A toy's record motor must hold 2,400 rpm. Two equal weights on its shaft fly outward when it runs too fast, and rub in a fixed plastic drum. Design the weight.

- The pair rides on a plastic spool with a 4.4 mm hub, between flanges 16 mm across and 5.6 mm apart.
- A vane, 1.5 mm thick, stands out of the hub on each side and reaches 5.5 mm from the axis. It turns the weight and guides it.
- The drum's bore is 18.0 mm. The weight should touch it after moving 0.4 mm.
- One ring-shaped spring surrounds both weights. Its coil is 1.4 mm thick, on a mean radius of 7.5 mm, and its tension is 0.34 N with the weights on the hub, rising by 0.042 N for each millimetre of stretch. It must stay in place and clear of the drum.
- The rubbing face must be smooth.
- The motor starts and stops thousands of times.

Yearly number: 200,000, two for each toy.

The spring pulls each weight inward with 2 × 0.34 = 0.68 N. At 2,400 rpm the weight has to overcome that, in very little room, so I need a dense material. Zinc can be die-cast to this shape with a smooth skin, and tumbling removes its sharp edges.

The weight is half a ring with an outer radius of 8.6 mm, which is 0.4 mm short of the drum. It has 0.47 cm³ and weighs 3.1 g, with its centre of mass 3.8 mm from the axis. At 251 rad/s it pulls with 0.0031 × 0.0038 × 251² = 0.74 N, enough to leave the hub. In acetal it would give 0.16 N. At the drum, 0.4 mm farther out, the zinc weight pulls with 0.0031 × 0.0042 × 251² = 0.82 N. The spring is then 4 × 0.4 = 1.6 mm longer and holds it with 2 × (0.34 + 1.6 × 0.042) = 0.81 N, so it begins to rub at just about 2,400 rpm.

It is 5.4 mm high, so it slides between the flanges with 0.1 mm at each face. A slot 1.7 mm wide runs on the vane. The flat back stays 0.3 mm from the middle, so the two weights never meet. Near one face the radius steps in to 6.8 mm, and the spring lies on this step, inside the rubbing face. The flange beside it keeps it from slipping off.

The part in CadQuery (millimetres):

```python
"""Governor weight. Half a ring that slides toward +y on a vane of the spool; the garter spring lies on its step.

The motor's axis is z. The weight's faces lie at z = 10.9 and 16.3, their places along the shaft in the toy."""

import math
import cadquery as cq

THIN = 1.5  # wall of the inner parts
RIB_DRAFT = 0.6  # degrees
PLAY = 0.2  # between moulded parts that run
END_PLAY = 0.1
GOVERNOR_D = 18.0
GOVERNOR_GAP = 0.4
GOVERNOR_Z = (10.9, 16.3)
SPOOL_HUB = 4.4
VANE = (THIN, 5.5)
GARTER_R, GARTER_COIL = 7.5, 1.4

(low, high), r = GOVERNOR_Z, GOVERNOR_D / 2 - GOVERNOR_GAP
step = high - GARTER_COIL - PLAY
slope = math.tan(math.radians(RIB_DRAFT))
spread = (high - low) * slope  # draft over the full height
neck = GARTER_R - GARTER_COIL / 2

# stepped disc
weight = (
    cq.Workplane("XZ")
    .polyline([(0, low), (r, low), (r - (step - low) * slope, step), (neck, step), (neck, high), (0, high)])
    .close()
    .revolve(360, (0, 0), (0, 1))
)

# the half on the +y side
half = (
    cq.Workplane("YZ")
    .polyline([(0.3, low), (10, low), (10, high), (0.3 + spread, high)])
    .close()
    .extrude(10, both=True)
)

# openings for the spool's hub and vane, wider toward the top
hub = (
    cq.Workplane("XZ")
    .polyline([(0, low), (SPOOL_HUB / 2, low), (SPOOL_HUB / 2 + spread, high), (0, high)])
    .close()
    .revolve(360, (0, 0), (0, 1))
)
vane = (
    cq.Workplane(cq.Plane(origin=(0, 0, high), xDir=(1, 0, 0), normal=(0, 0, -1)))
    .rect(VANE[0] + PLAY + 2 * spread, 2 * (VANE[1] + END_PLAY + spread))
    .extrude(high - low, taper=RIB_DRAFT)
)

result = weight.intersect(half).cut(hub).cut(vane)
```
